- What it does: closes a robot's swivel stop from below. It keeps the stop's lever in its slot and holds the lower end of the lever's pivot pin.
- Datum: the pivot's axis, x pointing away from the robot's swivel axis, which is 196 mm behind.
- It lies against two round posts, 38 mm across, at (3.7, ±52.9). M12 screws come up through them at (-1, ±52).
- The pivot pin, 20 mm thick, reaches 13.3 mm past the posts' ends and must not fall out.
- In a crash the pivot carries 86 kN, half of it at this end.
- Outside, a fixed pin passes with its inner edge 229 mm from the swivel axis.
- Below, 48 mm are free over the hump at the back of the robot's base, round the fixed pin, and 64 mm elsewhere, screw heads included.
- 400 are needed a year.
- It comes off with a spanner, on the standing robot.

The pivot pin needs a second support, or it would hang from one end and bend. A flat bar across the two posts gives it that.

Its outline is simply the hull of the posts: 38 mm wide with round ends and 144 long. It thus stays within 226 mm of the swivel axis and clears the passing pin. It is laser-cut from S355, then drilled and bored on the mill.

The thickness follows from the pivot. A blind seat 13.3 mm deep carries 43 kN at 43,000 / (20 × 13.3) = 162 MPa. The 11.7 mm of steel left under it shuts the pin in, so it needs no clip. Together that makes 25 mm, and with hexagon heads of 7.5 mm about 15 mm stay free below.

Two 13.5 mm holes pass the screws, which clamp plate and posts to the turret in one go. The screws reach 23 mm into the turret, so they can't be wound out over the hump. The robot is first turned until the plate stands beside it, where 31 mm are free under the heads; plate, lever and posts then come off together.

The part in CadQuery (millimetres):

```python
"""Stop plate. The origin lies on the robot's swivel axis, level with the underside of its base: the pivot is at x = 196, the posts end at z = 213, and z points up."""

import math
import cadquery as cq

CLEARANCE = {12: 13.5}
LEAD = 0.5
END_FLOAT = 0.3

J1_PIN_D = 38
TABLE_FACE = 255
STOP_FACE = 188
STOP_FLOOR = 213
LEVER_PIVOT = (196, 0)
LEVER_REACH = 53
LEVER_SPREAD = 36
LEVER_SWING = 50
POST_ANGLE = math.radians(LEVER_SPREAD + LEVER_SWING)
POST_X = LEVER_PIVOT[0] + LEVER_REACH * math.cos(POST_ANGLE)
POST_Y = LEVER_REACH * math.sin(POST_ANGLE)
PIVOT_D, PIVOT_LENGTH = 20, 55  # in double shear, and shut in between the turret and the plate
PIVOT_END = TABLE_FACE - END_FLOAT - PIVOT_LENGTH
STOP_BOLTS = [(195, -52), (195, 52)]

plate = (
    cq.Workplane("XY", origin=(0, 0, STOP_FACE))
    .moveTo(POST_X, 0)
    .slot2D(2 * POST_Y + J1_PIN_D, J1_PIN_D, 90)
    .extrude(STOP_FLOOR - STOP_FACE)
)

# pivot seat, with a lead-in at its mouth
plate = (
    plate.faces(">Z")
    .workplane(origin=(0, 0, STOP_FLOOR))
    .pushPoints([LEVER_PIVOT])
    .hole(PIVOT_D, STOP_FLOOR - PIVOT_END)
    .faces(">Z")
    .edges(cq.selectors.RadiusNthSelector(0))
    .chamfer(LEAD)
)

result = (
    plate.faces(">Z")
    .workplane(origin=(0, 0, STOP_FLOOR))
    .pushPoints(STOP_BOLTS)
    .hole(CLEARANCE[12])
)
```
